Between the fixed lower shell and the turning head of a phone stand runs a visible band that must look like bright metal and keep dust out of the seam. It turns with the head. Heights are above the desk, radii from the turning axis. The lower shell ends at 60.3 with an inner radius of 23.4 down to 58.1. The head begins at 62.6, outer radius 24.46, with a rebate of radius 23.05 inside its edge. Both follow a cone that narrows by 1:100. Three frame posts end at 58.6 and the head's bosses at 59.8, joined by 2 mm screws at (±18.7, 1) and (0, 18.7); a rib runs from each boss to the head's wall, down to 62.6. A battery passes through upright, its corners 21.6 out at about 40 and 140 degrees, and may swell. Make 100,000 a year.

A turned metal ring would look right but cost more than a moulding at this number. I mould it in plating-grade ABS and chrome it.

The visible band is 1.8 mm high, flush with the cone, and leaves a 0.5 mm seam to the fixed shell. Behind the seam a skirt of 23 mm radius dips into the shell with 0.4 mm of room, so that dust has no straight way in, and nothing rubs in normal use.

Three tabs, 1.2 mm thick, fill the space between posts and bosses. The head's own screws pass through them and clamp the ring, which needs no fastening of its own. A spigot 1 mm high enters the head's rebate, notched where the head's ribs come down.

At 40 and 140 degrees a 7 mm wide relief inside the skirt gives the battery's corners room. The band outside stays whole. A relief right through the skirt would miss the need to keep dust out: it would leave 7 mm of the seam open straight to the battery, 2.9 mm in, where a pin or a thin blade could pierce it. So each relief ends, up to the band's top at 62.6, in an arc of 22.4 mm radius about the turning axis; only the spigot above is cut through. That keeps 0.6 mm of skirt behind the seam and 0.8 mm of room for the battery, whose corners move out by 0.4 mm if its 6 mm thickness grows by a tenth. The mould parts at the band's lower edge.

CAD program (FreeCAD, mm):

```python
"""Silver ring."""

import math
import FreeCAD as App
import Part
from FreeCAD import Vector

SLOPE = 0.01  # draft of long walls, 1:100
CLEAR = 2.3
BODY_D = 50
BODY_Z = 8.3
BAND_Z = 60.8
BAND_H = 1.8
HEAD_Z = BAND_Z + BAND_H
HEAD_WALL = 1.6
BAND_BORE_R, SKIRT_R, SKIRT_Z, TAB_T = 21.9, 23, 58.6, 1.2
RELIEF_ANGLES, RELIEF_W, RELIEF_R = (40, 140), 7, 22.4  # room in the ring for the cell's corners as it swells; the skirt outside it closes the seam
POSTS = ((18.7, 1), (-18.7, 1), (0, 18.7))
Z_AXIS = Vector(0, 0, 1)


def skin(z):
    """Outer radius of the body at height z."""
    return BODY_D / 2 - (z - BODY_Z) * SLOPE


def revolved(points):
    """Solid of revolution about Z from (radius, z) points."""
    wire = Part.makePolygon([Vector(r, 0, z) for r, z in points + points[:1]])
    return Part.Face(wire).revolve(Vector(0, 0, 0), Z_AXIS, 360)


def rectangle(w, h, x, z):
    """Rectangular wire centred on (x, 0, z)."""
    corners = [(-w / 2, -h / 2), (w / 2, -h / 2), (w / 2, h / 2), (-w / 2, h / 2), (-w / 2, -h / 2)]
    return Part.makePolygon([Vector(x + dx, dy, z) for dx, dy in corners])


spigot = skin(HEAD_Z) - HEAD_WALL - 0.05
ring = revolved([(BAND_BORE_R, SKIRT_Z), (SKIRT_R - 0.05, SKIRT_Z), (SKIRT_R, BAND_Z), (skin(BAND_Z), BAND_Z), (skin(HEAD_Z), HEAD_Z),
                 (spigot, HEAD_Z), (spigot - 0.03, HEAD_Z + 1), (BAND_BORE_R - 0.05, HEAD_Z + 1), (BAND_BORE_R - 0.1, SKIRT_Z + TAB_T)])
ring = ring.rotated(Vector(0, 0, 0), Z_AXIS, RELIEF_ANGLES[0])  # the seam of the bore and spigot falls in a relief

outline = Part.makePolygon([Vector(0, -2.9, 0), Vector(3.6, -2.9, 0), Vector(3.6, 2.9, 0), Vector(0, 2.9, 0)])
end = Part.Arc(Vector(0, 2.9, 0), Vector(-2.9, 0, 0), Vector(0, -2.9, 0)).toShape()
tab = Part.Face(Part.Wire(outline.Edges + [end])).extrude(Vector(0, 0, TAB_T))
tab = tab.cut(Part.makeCylinder(CLEAR / 2, TAB_T + 2, Vector(0, 0, -1)))
notch = Part.makeBox(10, 2, 2, Vector(-5, -1, HEAD_Z - SKIRT_Z))  # notch for the head's rib
for x, y in POSTS:
    at = App.Placement(Vector(x, y, SKIRT_Z), App.Rotation(Z_AXIS, math.degrees(math.atan2(y, x)))).toMatrix()
    ring = ring.fuse(tab.transformed(at)).removeSplitter()
    ring = ring.cut(notch.transformed(at))

# only the spigot is cut through
inside = revolved([(0, SKIRT_Z), (RELIEF_R, SKIRT_Z), (RELIEF_R + (HEAD_Z - SKIRT_Z) * SLOPE, HEAD_Z), (BODY_D / 2, HEAD_Z),
                   (BODY_D / 2, HEAD_Z + 3), (0, HEAD_Z + 3)])
grow = 2 * 6 * SLOPE
relief = Part.makeLoft([rectangle(3, RELIEF_W, SKIRT_R - 1.4, SKIRT_Z),
                        rectangle(3 + grow, RELIEF_W + grow, SKIRT_R - 1.4, SKIRT_Z + 6)], True, True)
for angle in RELIEF_ANGLES:
    ring = ring.cut(relief.rotated(Vector(0, 0, 0), Z_AXIS, angle).common(inside))

result = ring.removeSplitter()
Part.show(result)
```
